We need a seal where the square stem of a dial pressure gauge leaves its thin steel case. It keeps hose water and dust out (IP65) and never sees process pressure.

- The stem has a round neck, 21.5 mm in diameter and 7.4 mm long, between two shoulders.
- The case collar round it has a 28.4 mm bore, ends 1.4 mm short of the neck's outer shoulder and is straight for about its last 2 mm. Further in, it flares into the case.
- The seal is fitted to the stem first, over a 22 mm square with corners turned to 26 mm. Stem and seal then enter the collar from inside the case, at a slight tilt.
- It must also centre the stem in the collar.
- Ambient is -40 to +60 °C, with 20,000 needed a year.

The gap between neck and collar is (28.4 - 21.5)/2 = 3.45 mm. A plain ring with a 4.2 mm wall fills it with 18% squeeze, enough to seal and to centre the stem. The bore is 21 mm, so the ring grips the 21.5 mm neck by itself before casing.

It has to stretch over 26 mm corners and stay elastic at -40 °C. I choose soft, cold-resistant NBR, 50 Shore A.

The ring is 7 mm long in the 7.4 mm neck, so the shoulders hold it in place as it is pushed through the collar. Both outer edges have a 1 mm chamfer. The leading one finds the flare when the stem comes in tilted.

It is compression moulded. The mould parts at the inner chamfer, so no flash lies on the sealing band.

CAD program (CadQuery, mm):

```python
"""Stem seal."""

import cadquery as cq

SEAL_NOSE = 1
SEAL_D, SEAL_BORE, SEAL_L = 29.4, 21, 6

# it lies in the stem's neck, and enters the collar's flare from inside, nose first
seal = (
    cq.Workplane("XY", origin=(0, 0, -SEAL_NOSE))
    .circle(SEAL_D / 2)
    .extrude(SEAL_NOSE + SEAL_L)
    .edges("%CIRCLE")
    .chamfer(SEAL_NOSE)
    .faces(">Z")
    .workplane()
    .hole(SEAL_BORE)
)

result = seal
```
